A sensor head turns on top of a robot's mast. One part in the mast's end must hold its motor and bearings. Heights are from the mast's top.

- Mast: 42 mm outside, 32 mm bore. Three M3 screws enter radially at -30, 120° apart, one of them in front.
- Turntable: 15 mm stem down to -32.5, flange from +7. It runs in two 15 x 24 x 5 bearings, from -22 to -17 and +1 to +6. The spacer between has a groove at -8. All this must lift out as one.
- Gearmotor: 22 mm, hanging below -38; 10 mm pilot, three M2 threads on 17 mm.
- A 20 mm ring magnet turns at -30 to -24. An 8 mm sensor reads it from the side, 1 mm away; its lead goes down past the motor.
- A 4 mm pin on the turntable, at 17 mm radius, reaches down to +3. It stands at the rear when the head looks ahead. Stop it 95° either way from there, against 7.5 N m from a hand on the head.
- Push on the head: 150 N at +64.
- Outdoors. One a year.

Motor, bearings and mast share one axis, so a single turned piece of 6061-T6 lines them up. A 31.7 mm plug enters the mast, and a 42 mm collar, 6 mm high, rests on its end.

The bearing bore is 24.01 mm, a sliding fit, so the turntable lifts out with its bearings. Two M3 set screws at -8 reach into the spacer's groove and keep it in. A 150 N push loads the upper bearing, in the collar, with 150 × 83.5 / 23 = 545 N. The lower one takes 395 N, and about 3.8 mm of wall surrounds it.

Below -22 the bore narrows to 22 mm. That gives the lower bearing a ledge and the magnet 1 mm of air. A 3 mm floor carries the motor from beneath, with its screws put in from above.

The sensor sits in an 8.1 mm cross hole, and a 4 mm slot leads its wires down. The pin runs in an arc slot in the collar, 5 mm wide and 3.5 mm deep, whose ends take 7.5 / 0.017 = 441 N.

The part in CadQuery (millimetres):

```python
"""Pan housing. The origin is on its axis, at the mast's top; the front is at -Y."""

import math
import cadquery as cq

CLEARANCE = {2: 2.4, 2.5: 2.9, 3: 3.4, 4: 4.5, 5: 5.5, 6: 6.6, 8: 9}  # ISO 273 medium
LEAD_IN = 0.5
PAN = 95
MAST_D = 42
MAST_WALL = 5
HEAD_MOTOR_D = 22
HEAD_MOTOR_PCD = 17
HEAD_PILOT_D = 10
MOTOR_WALL = 3
SENSOR_D = 8
HEAD_PIN_D = 4
STOP_SLOT_W = 5
STOP_SLOT_DEPTH = 3.5
PAN_PIN_R = 17
PAN_BEARING = (15, 24, 5)
PAN_SPACER_L = 18
PAN_PLUG_L, PAN_COLLAR, PAN_SCREW_Z, PAN_SENSOR_Z, PAN_LEAD_SLOT_W, PAN_LEAD_R = 38, 6, -30, -27, 4, 14.4  # from the mast's top
PAN_SEAT_Z = PAN_COLLAR - 2 * PAN_BEARING[2] - PAN_SPACER_L
PAN_SET_Z = PAN_SEAT_Z + PAN_BEARING[2] + PAN_SPACER_L / 2


def polar(r, angle):
    return r * math.cos(math.radians(angle)), r * math.sin(math.radians(angle))


def radial_hole(angle, z, d, depth):
    """A tool for a hole from the plug's surface towards its axis."""
    return (
        cq.Workplane("YZ", origin=(PAN_PLUG_D / 2, 0, z))
        .circle(d / 2)
        .extrude(-depth)
        .rotate((0, 0, 0), (0, 0, 1), angle)
    )


def stop_slot(r, start, end):
    """The arc slot in which a stop pin at radius r turns between two angles."""
    slack = math.degrees((STOP_SLOT_W - HEAD_PIN_D) / 2 / r)
    start, end, half = start + slack, end - slack, STOP_SLOT_W / 2
    middle = (start + end) / 2
    (sx, sy), (ex, ey) = polar(r, start), polar(r, end)
    (sdx, sdy), (edx, edy) = polar(half, start - 90), polar(half, end + 90)
    return (
        cq.Workplane("XY", origin=(0, 0, PAN_COLLAR))
        .moveTo(*polar(r + half, start))
        .threePointArc(polar(r + half, middle), polar(r + half, end))
        .threePointArc((ex + edx, ey + edy), polar(r - half, end))
        .threePointArc(polar(r - half, middle), polar(r - half, start))
        .threePointArc((sx + sdx, sy + sdy), polar(r + half, start))
        .close()
        .extrude(-STOP_SLOT_DEPTH)
    )


PAN_SCREW_ANGLES = (270, 30, 150)
PAN_SET_ANGLES = (0, 180)
PAN_PLUG_D = MAST_D - 2 * MAST_WALL - 0.3
PAN_STOP_ARC = (PAN_PIN_R, 90 - PAN, 90 + PAN)

seat, floor = PAN_BEARING[1] + 0.01, MOTOR_WALL - PAN_PLUG_L

part = (
    cq.Workplane("XZ")
    .polyline([
        (HEAD_PILOT_D / 2, -PAN_PLUG_L + 0.3),
        (HEAD_PILOT_D / 2 + 0.3, -PAN_PLUG_L),
        (PAN_PLUG_D / 2 - 1, -PAN_PLUG_L),
        (PAN_PLUG_D / 2, -PAN_PLUG_L + 1),
        (PAN_PLUG_D / 2, 0),
        (MAST_D / 2, 0),
        (MAST_D / 2, PAN_COLLAR - LEAD_IN),
        (MAST_D / 2 - LEAD_IN, PAN_COLLAR),
        (seat / 2 + LEAD_IN, PAN_COLLAR),
        (seat / 2, PAN_COLLAR - LEAD_IN),
        (seat / 2, PAN_SEAT_Z),
        (HEAD_MOTOR_D / 2, PAN_SEAT_Z),
        (HEAD_MOTOR_D / 2, floor),
        (HEAD_PILOT_D / 2, floor),
    ])
    .close()
    .revolve(360, (0, 0, 0), (0, 1, 0))
)

part = part.cut(stop_slot(*PAN_STOP_ARC))

lead_slot = (
    cq.Workplane("XY", origin=(0, 0, -PAN_PLUG_L))
    .center(0, PAN_LEAD_R + PAN_LEAD_SLOT_W)
    .slot2D(3 * PAN_LEAD_SLOT_W, PAN_LEAD_SLOT_W, 90)
    .extrude(PAN_PLUG_L + PAN_SENSOR_Z)
)
part = part.cut(lead_slot)

motor_holes = (
    cq.Workplane("XY", origin=(0, 0, floor))
    .polarArray(HEAD_MOTOR_PCD / 2, 90, 360, 3)
    .circle(CLEARANCE[2] / 2)
    .extrude(-MOTOR_WALL)
)
part = part.cut(motor_holes)

for angle in PAN_SCREW_ANGLES:
    part = part.cut(radial_hole(angle, PAN_SCREW_Z, 3, 6))
for angle in PAN_SET_ANGLES:
    part = part.cut(radial_hole(angle, PAN_SET_Z, 3, 6))
part = part.cut(radial_hole(90, PAN_SENSOR_Z, SENSOR_D + 0.1, 7))

result = part
```
